Main deck of a 690 g indoor robot car; all else hangs from it or stands on it. 3,000 a year. Positions are (x, y) in mm from midway between the steering pivots, x rearward.
- Pivot tabs, 4.9 across corners: (0, ±45).
- Steering servo, 22.4 × 12.2, through the deck at (5.3, 0); M2 screws 14.1 before and behind.
- M3: (−22.7, ±15), (0, ±35), (35, ±15), (112, ±20), (168, ±8.5), (58, 0), (78, 0). The last two come from below, and their countersunk heads enter the deck 3.7 wide.
- M2.5, computer: x 43.5 and 92.5, y −22 and 36.
- M2.5, two circuit boards 6.35 above the deck: (105.5 and 130.5, ±33.5), (143.5 and 168.5, ±17.5). Plugging in must not bend their ends.
- Ribbons 12 wide: x 47.5, 88.5; y ±20. Spare slots: x 55.5, 80.5; y ±20.
- A fixed servo horn at deck level reaches back to x −23.2 on the centreline.
- Tyres 67 × 26, axles 13.5 below: front inner faces 4 inboard of the pivots, steering ±45°; rear at x 141, inner faces y ±40.1. The front rims are hollow, 46.6 inside, and the deck's pivot arms end within them.

The deck has some forty openings and must also hold up the ends of two boards. I use 2 mm aluminium 5052-H32 on a turret punch, which cuts the holes and then lances four tabs from the same sheet. Each tab is 14.5 mm wide and ends 0.25 mm under its board, so a pushed plug finds a stop. Paint finishes the plate.

The tyres draw the outline. Between the front wheels the neck is 39 mm wide, and the arms to the pivots have 45° flanks. At full lock the tyre's inner face runs parallel to that flank, 2.7 mm away. Between the axles the plate widens to 89 mm for the computer, then narrows to 77 mm, 1.6 mm inside each rear tyre.

The neck is the weak section: 3.4 N at 30 mm over 26 mm³ is about 4 MPa. A 7.4 mm notch in the nose clears the horn. Pivot holes are 5.2 mm, so the tabs turn freely.

CAD program (FreeCAD, mm):

```python
"""Upper plate."""

import math

import FreeCAD as App
import Part
from FreeCAD import Vector

SIDES = (-1, 1)  # left, right
T = 2
HOLE_M2 = 2.2
HOLE_M2_5 = 2.7
HOLE_M3 = 3.2
CORNER_R = 1.5
PIVOT_Y = 45
PIVOT_HOLE = 5.2
NOSE_X, NECK_Y, ARM_R, ARM_ROOT_Y, NECK_END_X = -27.5, 19.5, 6.5, 29, 30
BODY_X, BODY_Y, WAIST_X, TAIL_Y, TAIL_X = 40.5, 44.5, 96.5, 38.5, 179.5
NOTCH_W, NOTCH_END_X = 7.4, -15.5
FRONT_POSTS = [(x, s * y) for x, y in ((0, 35), (35, 15)) for s in SIDES]
REAR_POSTS = [(x, s * y) for x, y in ((112, 20), (168, 8.5)) for s in SIDES]
HEAD_BOLTS = [(-22.7, s * 15) for s in SIDES]
PI_X = 68
PI_Y = 7
BOARD_R = 3
HAT_HOLES = [(a * 24.5, b * 29) for a in SIDES for b in SIDES]
PI_HOLES = [(PI_X + x, PI_Y + y) for x, y in HAT_HOLES]
PWM_X, PWM_SIZE, DRIVER_X, DRIVER_SIZE = 118, (31, 73), 156, (31, 41)
PWM_HOLES = [(a * (PWM_SIZE[0] / 2 - BOARD_R), b * (PWM_SIZE[1] / 2 - BOARD_R)) for a in SIDES for b in SIDES]
DRIVER_HOLES = [(a * (DRIVER_SIZE[0] / 2 - BOARD_R), b * (DRIVER_SIZE[1] / 2 - BOARD_R)) for a in SIDES for b in SIDES]
BOARD_BOLTS = [(PWM_X + x, y) for x, y in PWM_HOLES] + [(DRIVER_X + x, y) for x, y in DRIVER_HOLES]
TAB_W, TAB_L = 14.5, 7.1
TABS = [(x, s * y) for x, y in ((PWM_X, 34), (DRIVER_X, 18)) for s in SIDES]  # middle of each root
HOLDER_BOLTS, HOLDER_HOLE = [(PI_X + s * 10, 0) for s in SIDES], 3.8
RIBBON_X = (12.5, 20.5)
RIBBON_Y = 20
RIBBON_SLOT = (12.4, 2)
RIBBON_SLOTS = [(PI_X + a * x, b * RIBBON_Y) for x in RIBBON_X for a in SIDES for b in SIDES]
SERVO_X = (-5.9, 16.5)
SERVO_MID = sum(SERVO_X) / 2
SERVO_HOLES = [SERVO_MID + s * 14.1 for s in SIDES]
SERVO_WINDOW = (22.7, 12.6)


def both_sides(half):
    """A closed outline, anticlockwise, from its right half."""
    return [(x, -y) for x, y in half] + half[::-1]


def edges_at(shape, points):
    """The upright edges of the plate at the given corners."""
    return [e for e in shape.Edges
            if any((e.CenterOfMass - Vector(x, y, T / 2)).Length < 0.01 for x, y in points)]


def front_half(nose_x, neck_y):
    flare = ARM_R + ARM_ROOT_Y - neck_y
    return [(nose_x, neck_y), (-flare, neck_y), (-ARM_R, ARM_ROOT_Y), (-ARM_R, PIVOT_Y), (ARM_R, PIVOT_Y), (ARM_R, ARM_ROOT_Y), (flare, neck_y)]


def slot(length, width):
    """A round-ended slot along x, centred on the origin, as thick as the plate."""
    r = width / 2
    c = length / 2 - r
    edges = [
        Part.LineSegment(Vector(-c, -r, 0), Vector(c, -r, 0)).toShape(),
        Part.Arc(Vector(c, -r, 0), Vector(c + r, 0, 0), Vector(c, r, 0)).toShape(),
        Part.LineSegment(Vector(c, r, 0), Vector(-c, r, 0)).toShape(),
        Part.Arc(Vector(-c, r, 0), Vector(-c - r, 0, 0), Vector(-c, -r, 0)).toShape()]
    return Part.Face(Part.Wire(edges)).extrude(Vector(0, 0, T))


DECK_HALF = front_half(NOSE_X, NECK_Y) + [
    (NECK_END_X, NECK_Y), (BODY_X, NECK_Y + BODY_X - NECK_END_X), (BODY_X, BODY_Y), (WAIST_X, BODY_Y),
    (WAIST_X + BODY_Y - TAIL_Y, TAIL_Y), (TAIL_X, TAIL_Y)]
DECK_CORNERS = [(x, s * y) for x, y in ((NOSE_X, NECK_Y), (BODY_X, BODY_Y), (TAIL_X, TAIL_Y)) for s in SIDES]
PIVOTS = [(0, s * PIVOT_Y) for s in SIDES]
DECK_HOLES = {
    HOLE_M2: [(x, 0) for x in SERVO_HOLES],
    HOLE_M2_5: PI_HOLES + BOARD_BOLTS,
    HOLE_M3: FRONT_POSTS + REAR_POSTS + HEAD_BOLTS,
    HOLDER_HOLE: HOLDER_BOLTS,
    PIVOT_HOLE: PIVOTS}

outline = both_sides(DECK_HALF)
edges = []
for (x1, y1), (x2, y2) in zip(outline, outline[1:] + outline[:1]):
    start, end = Vector(x1, y1, 0), Vector(x2, y2, 0)
    if y1 == y2 and abs(y1) == PIVOT_Y:  # round end of an arm
        tip = Vector(0, y1 + math.copysign(ARM_R, y1), 0)
        edges.append(Part.Arc(start, tip, end).toShape())
    else:
        edges.append(Part.LineSegment(start, end).toShape())
plate = Part.Face(Part.Wire(edges)).extrude(Vector(0, 0, T))
plate = plate.makeFillet(CORNER_R, edges_at(plate, DECK_CORNERS))

cuts = [slot(2 * (NOTCH_END_X - NOSE_X), NOTCH_W).translated(Vector(NOSE_X, 0, 0))]  # room for the pan horn
cuts.append(Part.makeBox(SERVO_WINDOW[0], SERVO_WINDOW[1], T,
                         Vector(SERVO_MID - SERVO_WINDOW[0] / 2, -SERVO_WINDOW[1] / 2, 0)))
ribbon_slot = slot(*RIBBON_SLOT).rotated(Vector(0, 0, 0), Vector(0, 0, 1), 90)
cuts += [ribbon_slot.translated(Vector(x, y, 0)) for x, y in RIBBON_SLOTS]
for d, places in DECK_HOLES.items():
    cuts += [Part.makeCylinder(d / 2, T, Vector(x, y, 0)) for x, y in places]

tabs = []
for x, y in TABS:  # lanced tabs under the driver boards; their root radius is left off
    low_y = min(y, y - math.copysign(TAB_L, y))
    cuts.append(Part.makeBox(TAB_W, TAB_L, 2 * T, Vector(x - TAB_W / 2, low_y, -T)))
    tabs.append(Part.makeBox(TAB_W, T, T / 2 + TAB_L, Vector(x - TAB_W / 2, y - T / 2, 0)))

result = plate.cut(cuts).fuse(tabs).removeSplitter()
Part.show(result)
```
